Background: a driverless truck charges through two copper plates on its steel flank. This part holds the plates and keeps them off the steel. The station's sprung contacts slide on from the side and must ride up without catching.

Positions are from the middle of the part, on the wall's face.
- Plates: 188 × 41 × 8 mm, corners R7, lengthwise level, centres 44 mm above and below the middle. Each has two countersunk M6 holes, 78 mm either side of its centre.
- A 20 mm copper stud runs from the back of each plate's centre through the wall.
- Wall: two M8 threads, 70 mm either side of the middle.
- An M12 optical sensor sits at the middle; its head is 20 × 32 mm and 7 mm high.
- Supply: 24 V, 100 A.
- The wall is free for 200 mm all round.
- Indoor use, 150 a year.

The part must insulate, let contacts slide and hold threads. Acetal does all three, and at 150 a year it is milled from 25 mm plate, faced to 24 mm, without a mould.

The block is 286 × 186 mm. All four edges slope at 30° over the outer 26 mm, down to 9 mm at the rim, so a contact that clears the rim climbs instead of striking the block's full height.

Each plate lies in a pocket 7 mm deep with 0.4 mm of play. The copper stands 1 mm proud, a last small step for the contacts, which then press on metal and not on plastic. M6 threads in the block hold the plates. Their holes run through to the wall and the screws are live, so these must be 20 mm long, which leaves 5 mm to the steel; 25 mm screws would touch it and short the two plates.

A groove 36 mm wide and 6 mm deep runs between them. It takes the two M8 fixing screws, and lets the sensor's head end level with the copper.

The stud holes are 20.5 mm, so the studs pass freely and the plastic is not clamped in the current's joint.

The part in CadQuery (millimetres):

```python
"""Charging block. The charger's contacts ride up its ramps."""

import math
import cadquery as cq

SIDES = (1, -1)  # above and below the middle
CHARGE_BLOCK = (286, 186, 24)
CHARGE_BEVEL = 26
CHARGE_RAMP = 30
CHARGE_GROOVE = (36, 6)
CHARGE_PLATE, CHARGE_PLATE_R, CHARGE_PITCH, CHARGE_SCREW, CHARGE_BOLT = (188, 41, 8), 7, 88, 78, 70
CHARGE_POCKET, CHARGE_PLAY = 7, 0.4
STUD_D = 20
STUD_PLAY = 0.5
CLEAR = {3: 3.4, 4: 4.5, 5: 5.5, 6: 6.6, 8: 9, 10: 11, 12: 13.5, 16: 17.5}
SENSOR_HOLE = 12.5

CHARGE_BOLTS = [(x, 0) for x in (-CHARGE_BOLT, CHARGE_BOLT)]
CHARGE_STUDS = [(0, side * CHARGE_PITCH / 2) for side in SIDES]
CHARGE_SCREWS = [(x, y) for _, y in CHARGE_STUDS for x in (-CHARGE_SCREW, CHARGE_SCREW)]

(wide, high, t), (long, across, _) = CHARGE_BLOCK, CHARGE_PLATE
rise = CHARGE_BEVEL * math.tan(math.radians(CHARGE_RAMP))

# The ramps lean in from the upright sides
ramps = (
    cq.Workplane("XY", origin=(0, 0, t - rise))
    .rect(wide, high)
    .extrude(rise, taper=90 - CHARGE_RAMP)
)
groove = cq.Workplane("XY", origin=(0, 0, t - CHARGE_GROOVE[1])).rect(wide, CHARGE_GROOVE[0]).extrude(CHARGE_GROOVE[1])
pockets = (
    cq.Workplane("XY", origin=(0, 0, t - CHARGE_POCKET))
    .pushPoints(CHARGE_STUDS)
    .rect(long + CHARGE_PLAY, across + CHARGE_PLAY)
    .extrude(CHARGE_POCKET)
    .edges("|Z")
    .fillet(CHARGE_PLATE_R)
)

base = (
    cq.Workplane("XY")
    .rect(wide, high)
    .extrude(t - rise)
    .union(ramps)
    .cut(groove)
    .cut(pockets)
    .copyWorkplane(cq.Workplane("XY", origin=(0, 0, t)))
    .pushPoints(CHARGE_BOLTS)
    .hole(CLEAR[8])
    .pushPoints(CHARGE_STUDS)
    .hole(STUD_D + STUD_PLAY)
    .pushPoints(CHARGE_SCREWS)
    .hole(6)
    .pushPoints([(0, 0)])
    .hole(SENSOR_HOLE)
)

result = base
```
